A tile cutter's head is built from two side plates round a rail 17.5 mm wide. Design the right one; 2,000 a year.

The datum is the head's centre plane, midway between its bearing stacks; positions are forward/up in mm. Two stacks, 31.2 mm high on 8 mm pins, stand 19.8 mm out at ±81/0, their tops leaning 3° back. The pivot pin, 8 mm, ends 22.5 mm out at 31/34, in a bush 10 mm across and 6 mm long. The hand lever, 30 mm wide, is held by M6 screws at −64/115, −76/93 and −61/70. An M8 hinge at −61/−61 carries a breaker foot 24 mm thick, whose ears start 20.2 mm out; it hangs with its lower end 9° forward, stopped by the plates. A scoring wheel, 6 mm wide, turns on an M6 bolt at −36.5/−94.1. The plates meet below the rail.

The foot loads each plate with 1,250 N. For carrying, a screw from the left clamps the rail at −41/−14 with 1,500 N.

So many seats at different depths suit die casting, here in A380. The plate is a ribbed shell 10 mm deep with a 3.5 mm skin, and its inner face lies 15 mm out, against the lever.

Four lugs, each 12 mm high, hold the two stacks in 32 mm gaps. Their holes are reamed 8 mm for the pins. The pivot's bush sits in a blind seat 7.8 mm deep, which also shuts the pin in.

Below the rail, a tail reaches in to the centre plane at the hinge and meets the other plate. Its outside is 19.5 mm out, 0.7 mm inside the foot's ears. At the wheel it is milled to 3.05 mm, half of a 6.1 mm gap.

A jaw opposite the clamping screw stands 0.4 mm clear of the rail. The bearings meet the rail first; once their lugs have given by that much, the jaw takes the rest of the thrust. A solid bar behind it leads the load to the nearest screws. The holes for the three lever screws, and for a fourth that ties the plates below the rail, are tapped M6.

The part in CadQuery (millimetres):

```python
"""Right plate."""

import math

import cadquery as cq

DRAFT = 1.5
RAIL_BAR = (18, 45)
GRINDING = 0.5
RAIL_W = RAIL_BAR[0] - GRINDING
BEARING_D = 22
PIN_D = 8
PLAY = 0.05
STACK_X = (RAIL_W + BEARING_D) / 2 + PLAY
TILT = 9
PIVOT, FOOT_PIVOT = (31, 34), (-61, -61)
WHEEL_W = 6
WHEEL_FROM_FOOT = (19, -36.5)
STACK_Y = 81
STACK_GAP = 32
LUG_L = 22
LUG_TOP = 28
LUG_IN = 10
LUG_OUT = 31
STACK_TILT = 3  # the stacks stand square to the rail with the wheel on a 10 mm tile
WHEEL_HOLE = 6.1
WHEEL_GAP = WHEEL_W + 0.1
HINGE_HOLE = 8.2
BUSH_D = 10
BUSH_SEAT = 7.8
PLATE_IN, PLATE_OUT, TAIL_OUT, TAIL_R, PLATE_BOSS_D = 15, 25, 19.5, 11.5, 17
PLATE_WALL = 3.5
PLATE_RIB_Z = -39
LOCK_AT = (-41, -14)
JAW_D, JAW_X = 11, RAIL_W / 2 + 0.4  # the wing screw clamps the rail against the right plate's jaw, which spares the stacks' lugs
PLATE_OUTLINE = [(-65, 132), (-86, 93), (-52, 41), (-46, -32), (-34, -64), (24, -64), (43, -38), (42, 48), (-38, 125)]
PLATE_WINDOWS, WINDOW_R = [[(0, 29), (-32, 0), (0, -29), (32, 0)], [(-44, 107), (-55, 91), (-8, 43), (6, 58)]], 3
LEVER_BOLTS, TIE_BOLT = [(-64, 115), (-76, 93), (-61, 70)], (-29, -55)  # each of the three clamps two ribs of the lever
BOSS_STOCK = 0.7
FOOT_T = 24
FOOT_ON_HEAD = cq.Location((0, *FOOT_PIVOT), (1, 0, 0), TILT)
WHEEL_AT = (FOOT_ON_HEAD * cq.Location((0, *WHEEL_FROM_FOOT))).toTuple()[0][1:]


def polygon(points):
    """A closed polygon."""
    return cq.Wire.makePolygon([cq.Vector(*point) for point in points], close=True)


def outline(points, radius):
    """A polygon with rounded corners."""
    wire = polygon(points)
    return wire.fillet2D(radius, wire.Vertices())


def slot(start, end, width):
    """A slot from centre to centre."""
    dy, dz = end[0] - start[0], end[1] - start[1]
    middle = ((start[0] + end[0]) / 2, (start[1] + end[1]) / 2, 0)
    return (
        cq.Workplane("XY", origin=middle)
        .slot2D(math.hypot(dy, dz) + width, width, math.degrees(math.atan2(dz, dy)))
        .val()
    )


def drafted(profile, depth, edge=0, angle=DRAFT):
    """Extrudes the profile with draft and rounds the far edge."""
    part = profile.extrude(depth, taper=angle)
    if edge:
        part = part.faces(">X" if depth > 0 else "<X").edges().fillet(edge)
    return part


def side_plate_casting():
    """The right one: a shell, four lugs for the bearing stacks, and a tail that holds the foot and the scoring wheel."""
    parting = cq.Workplane("YZ", origin=(PLATE_IN, 0, 0))
    tail = cq.Workplane("YZ", origin=(PLATE_IN, *FOOT_PIVOT)).transformed(rotate=(0, 0, TILT))
    lug_h, lug_pitch = LUG_TOP - STACK_GAP / 2, LUG_TOP + STACK_GAP / 2
    lugs = [
        cq.Location((y, 0, 0), (0, 0, 1), STACK_TILT) * cq.Location((0, side * lug_pitch / 2, 0))
        for y in (-STACK_Y, STACK_Y)
        for side in (-1, 1)
    ]
    wheel_y, wheel_z = WHEEL_FROM_FOOT

    plate = drafted(parting.placeSketch(cq.Sketch().face(outline(PLATE_OUTLINE, 10))), PLATE_OUT - PLATE_IN, 2, 3)

    # its rear edge stops the hanging foot
    arm = (
        cq.Sketch()
        .face(polygon([(FOOT_T / 2, 17.5), (FOOT_T / 2, wheel_z - 7), (wheel_y + 5, wheel_z - 7), (52, -5), (30, 28)]))
        .vertices("<Y")
        .fillet(6)
    )
    neck = cq.Sketch().face(polygon([(0, TAIL_R - 1), (0, 1 - TAIL_R), (FOOT_T, -TAIL_R - 1), (FOOT_T, 24.5)]))
    for profile in (tail.placeSketch(arm), tail.placeSketch(neck), tail.circle(TAIL_R)):
        plate = plate.union(drafted(profile, TAIL_OUT - PLATE_IN, angle=3))

    bands = parting.pushPoints([(0, -lug_pitch / 2), (0, lug_pitch / 2)]).rect(2 * STACK_Y, lug_h - 2)
    plate = plate.union(drafted(bands, 6.5, 1, 3))
    plate = plate.union(drafted(parting.pushPoints(lugs).rect(LUG_L, lug_h), LUG_OUT - PLATE_IN, 2))
    plate = plate.union(drafted(parting.pushPoints(lugs).rect(LUG_L, lug_h), LUG_IN - PLATE_IN))

    borders = [
        outline(PLATE_OUTLINE, 10).offset2D(-4)[0],
        *cq.Workplane("XY").pushPoints(LEVER_BOLTS[:2] + [PIVOT]).circle(PLATE_BOSS_D / 2).vals(),
        slot(TIE_BOLT, LEVER_BOLTS[2], PLATE_BOSS_D),  # carries the lock's thrust to the two nearest screws
        cq.Workplane("XY", origin=(0, PLATE_RIB_Z, 0)).rect(2 * STACK_Y, 4).val(),  # backs the tail
    ]
    room = cq.Sketch().face(borders[0])
    for border in borders[1:]:
        room = room.face(border, mode="s")
    # round the corners where two borders cross
    room = (
        room.clean()
        .vertices()
        .filter(lambda corner: sum(corner.distance(border) < 1e-3 for border in borders) > 1)
        .fillet(2)
    )
    plate = plate.cut(drafted(parting.placeSketch(room), PLATE_OUT - PLATE_IN - PLATE_WALL, 1, 4))

    windows = [cq.Sketch().face(outline(window, WINDOW_R)) for window in PLATE_WINDOWS]
    outside = cq.Workplane("YZ", origin=(PLATE_OUT, 0, 0))
    plate = plate.cut(drafted(outside.placeSketch(*windows), -PLATE_WALL, angle=20))

    # bosses under the rail: the first two meet the other plate, the third leaves the wheel's gap
    plate = plate.union(drafted(tail.circle(TAIL_R), -PLATE_IN))
    plate = plate.union(drafted(parting.pushPoints([TIE_BOLT]).circle(6.5), -PLATE_IN))
    plate = plate.union(drafted(parting.pushPoints([WHEEL_AT]).circle(6), WHEEL_GAP / 2 - PLATE_IN))
    # a web braces the wheel's boss
    web = cq.Sketch().face(slot(WHEEL_AT, TIE_BOLT, 6))
    plate = plate.union(drafted(parting.placeSketch(web), 4 - PLATE_IN, 1))
    inside = max(
        plate.faces("|X").filter(lambda face: abs(face.Center().x - PLATE_IN) < 0.01).vals(),
        key=lambda face: face.Area(),
    )
    root = min(inside.innerWires(), key=lambda wire: wire.BoundingBox().zmin)
    plate = plate.newObject(root.Edges()).fillet(0.8)

    # jaw of the head lock
    plate = plate.union(drafted(parting.pushPoints([LOCK_AT]).circle(JAW_D / 2), JAW_X - PLATE_IN))
    y, z = LOCK_AT
    around_jaw = cq.selectors.BoxSelector(
        (PLATE_IN - 0.1, y - 6, z - 6), (PLATE_IN + 0.1, y + 6, z + 6), boundingbox=True
    )
    plate = plate.edges(around_jaw).fillet(0.8)

    # cored lead of the hinge's hole, and a blind core in the jaw
    for place, x, size, depth in ((FOOT_PIVOT, -BOSS_STOCK, 12.4, 13), (LOCK_AT, JAW_X - BOSS_STOCK, 4.6, 13.5)):
        lead = cq.Workplane("YZ", origin=(x, *place)).circle(size / 2)
        plate = plate.cut(drafted(lead, depth, 0.8, 2))

    # cored lugs
    cores = cq.Workplane("YZ", origin=(LUG_IN, 0, 0)).pushPoints(lugs).slot2D(LUG_L - 8, 4)
    return plate.cut(drafted(cores, 12.5, 0.8, 3))


bolt_hole = 6
stack_hole = PIN_D

plate = side_plate_casting()
for y in (-STACK_Y, STACK_Y):
    plate = plate.cut(
        cq.Workplane("XY", origin=(STACK_X, y, 0))
        .transformed(rotate=(STACK_TILT, 0, 0))
        .circle(stack_hole / 2)
        .extrude(LUG_TOP + 1, both=True)
    )
plate = plate.cut(cq.Workplane("YZ", origin=(PLATE_IN, *PIVOT)).circle(BUSH_D / 2).extrude(BUSH_SEAT))
for places, d in ((LEVER_BOLTS + [TIE_BOLT], bolt_hole), ([FOOT_PIVOT], HINGE_HOLE), ([WHEEL_AT], WHEEL_HOLE)):
    plate = plate.cut(cq.Workplane("YZ").pushPoints(places).circle(d / 2).extrude(LUG_OUT))

result = plate
```
